Inside a recirculating chiller a brazed-plate evaporator, 55 mm thick and about 14 N with its coolant, must be held upright by its back, clear of the deck; 1,500 a year are needed. Its two M6 studs stand 65 and 125 mm above the deck on 14 mm bosses, whose end faces lie 6 mm behind the evaporator and are the datum for depth. M4 screws come up through the deck 13 mm in front of that datum, 22 mm to either side of the studs; the deck's upturned rim is 3.8 mm behind it, the evaporator's insulation hangs 11 mm above the deck, condensation is likely, and rigid refrigerant pipes are brazed to the evaporator.

The evaporator hangs from two studs, so an L of 2 mm galvanised steel, cut and folded once, is enough. Zinc suits a part that may get wet.

- The foot folds forward, under the evaporator. Behind the upright only 1.8 mm is left before the deck's rim.
- The evaporator then covers the foot, so the screws come from below into two clinch nuts. Foot, nuts and screw ends stand about 6 mm high, under insulation at 11 mm.
- The upright is 64 mm wide and 137 mm tall, with 6.6 mm holes for the studs.
- The weight acts 34.5 mm from the middle of the sheet. At the lower stud hole that gives 14 × 34.5 / 38 = 13 MPa, which is low.
- Stiffness sets the thickness. Without help from the pipes the upright leans about 0.2°; 1.2 mm sheet would lean almost 1° and load the brazed joints.

The part in build123d (millimetres):

```python
"""Evaporator bracket, drawn in its place in the chiller: Z is up and the evaporator faces -X.

The deck's top is at Z = 276, the bosses' end faces are at X = 91 and the studs at Y = 433.
"""

from build123d import *

X, Y, Z = Vector(1, 0, 0), Vector(0, 1, 0), Vector(0, 0, 1)
CUT = Mode.SUBTRACT
BOTH = (-1, 1)
D = 592
FLOOR = 22
T, T_HEAVY = 1.2, 2  # sheet; each inside bend radius is one thickness
NUT_HOLE = 5.4
BULKHEAD_Y = 32
CASE_Y, REAR_Y = BULKHEAD_Y - T, D - T - 0.8
ROOM_Y1 = REAR_Y - T
BASE_Z = FLOOR + T_HEAVY
STUD_X = 114
FIN_PITCH = 2
FINS = 85
COIL_X = -5
COIL_W = FINS * FIN_PITCH
SHROUD_Y = 150
FAN = Vector(COIL_X, SHROUD_Y + T, 180)
FAN_HOLES = 152
CLIP_ARM = 9
FEED_TEE = Vector(-30, 502, 350)
YOKE = 15
ACCUMULATOR = Vector(-22, 553, 302)
ACCUMULATOR_D = 52
EVAPORATOR = Vector(30, 433, 371)
EVAPORATOR_SIZE = (74, 156, 55)
DECK_Z = 276
FOAM = 6
TANK, TANK_SIZE = Vector(17.5, 297, DECK_Z + FOAM), (136, 152, 156)
PUMP = Vector(-26, 290, 126)


def at(point, axis=Z, across=None):
    return Plane(Vector(point), x_dir=across, z_dir=axis).location


def pattern(place, dx, dy, nx=2, ny=2):
    return [place * spot for spot in GridLocations(dx, dy, nx, ny).local_locations]


def behind(screws, grip=2 * T, side=0):
    """The seats of the clinch nuts that take these screws, or those of one side."""
    return [place * at(Z * -grip, -Z) for place in screws if place.position.X * side >= 0]


BULKHEAD_SCREWS = [at((s * 65, BULKHEAD_Y, 35), -Y) for s in BOTH]
REAR_SCREWS = [at((s * 85, REAR_Y, 35), Y) for s in BOTH]
COIL_SCREW_X = [COIL_X + s * (COIL_W / 2 + 12) for s in BOTH]
COIL_FRONT, COIL_REAR = ([at((x, y, z), way) for z in (70, 200, 330) for x in COIL_SCREW_X] for y, way in ((BULKHEAD_Y, -Y), (FAN.Y, Y)))
COIL_FOOT = [at((x, y, FLOOR), -Z) for x in COIL_SCREW_X for y in (68, 112)]
SIDE_FRONT, SIDE_REAR = ([at((s * STUD_X, y, z), way) for s in BOTH for z in (58, 250, top)] for y, way, top in ((CASE_Y, -Y, 345), (D, Y, 440)))
COVER_SCREWS = [at((s * 70, REAR_Y + T, 469), Y) for s in BOTH]
DECK_FRONT, DECK_REAR = ([at((x, y, DECK_Z + 10), Y) for x in (-60, 50)] for y in (FAN.Y + T, REAR_Y))
FAN_SCREWS = pattern(at(FAN + Y * 5, Y), FAN_HOLES, FAN_HOLES)
HOLD_DOWNS = [at((0, TANK.Y + s * (TANK_SIZE[1] / 2 + FOAM), DECK_Z), Z, Y * s) for s in BOTH]
HOLD_DOWN_HOLES = pattern(at((11, 0, T)), 0, 24, 1)
HOLD_DOWN_SCREWS = [place * hole for place in HOLD_DOWNS for hole in HOLD_DOWN_HOLES]
BRACKET_X, VALVE_PLATE = EVAPORATOR.X + EVAPORATOR_SIZE[2] + FOAM + T_HEAVY, FEED_TEE.Y + YOKE
BRACKET_SCREWS = pattern(at((BRACKET_X - 15, EVAPORATOR.Y, DECK_Z - T), -Z, Y), 44, 0, 2, 1)
EVAPORATOR_STUDS = 60
EVAPORATOR_NUTS = pattern(at((BRACKET_X, EVAPORATOR.Y, EVAPORATOR.Z), X, Y), 0, EVAPORATOR_STUDS, 1)
VALVE_FEET = pattern(at((FEED_TEE.X, VALVE_PLATE + 15, DECK_Z + T_HEAVY)), 96, 0, 2, 1)
ACCUMULATOR_CLIP = at((ACCUMULATOR.X - ACCUMULATOR_D / 2 - FOAM - CLIP_ARM, VALVE_PLATE + T_HEAVY, 340), Y, X)
PUMP_FEET = pattern(at((PUMP.X, PUMP.Y, BASE_Z + T_HEAVY)), 138, 80)
NUTS = {
    "Base": behind(BULKHEAD_SCREWS + REAR_SCREWS, T + T_HEAVY) + behind(PUMP_FEET, 2 * T_HEAVY),
    "Bulkhead": behind(SIDE_FRONT),
    "Rear panel": behind(SIDE_REAR, D - ROOM_Y1) + behind(COVER_SCREWS),
    "Fan shroud": behind(FAN_SCREWS, 5 + T) + behind(DECK_FRONT),
    "Deck": behind(DECK_REAR + HOLD_DOWN_SCREWS) + behind(VALVE_FEET, T + T_HEAVY),
    "Evaporator bracket": behind(BRACKET_SCREWS, T + T_HEAVY),
    "Valve bracket": behind([ACCUMULATOR_CLIP], T_HEAVY),
    **{f"{hand} end plate": behind(COIL_FRONT + COIL_REAR, side=s) + behind(COIL_FOOT, T + T_HEAVY, s) for hand, s in (("Left", -1), ("Right", 1))},
}


def holes(places, d):
    with Locations(*places):
        Cylinder(d / 2, 12, mode=CUT)


def strip(points, plane, width, t=T):
    """A folded strip: one face runs through the points, and the metal lies to their left."""
    points = [Vector(p) for p in points]
    ways = [(b - a).normalized() for a, b in zip(points, points[1:])]
    turns = list(zip(ways[:1] + ways, ways + ways[-1:]))
    back = [p + Z.cross(a + b) * (t / (1 + a.dot(b))) for p, (a, b) in zip(points, turns)]
    with BuildSketch(plane) as section:
        Polygon(*points, *reversed(back), align=None)
        for p, q, (a, b) in list(zip(points, back, turns))[1:-1]:
            for corner, r in zip((p, q) if a.cross(b).Z > 0 else (q, p), (2 * t, t)):
                fillet(section.vertices().sort_by_distance(corner)[0], r)
    extrude(section.sketch, width / 2, both=True)


with BuildPart() as bracket:
    strip([(BRACKET_X - 24, DECK_Z), (BRACKET_X, DECK_Z), (BRACKET_X, EVAPORATOR.Z + 42)], Plane.XZ.offset(-EVAPORATOR.Y), 64, T_HEAVY)
    holes(NUTS["Evaporator bracket"], NUT_HOLE)
    holes(EVAPORATOR_NUTS, 6.6)

result = bracket.part
```
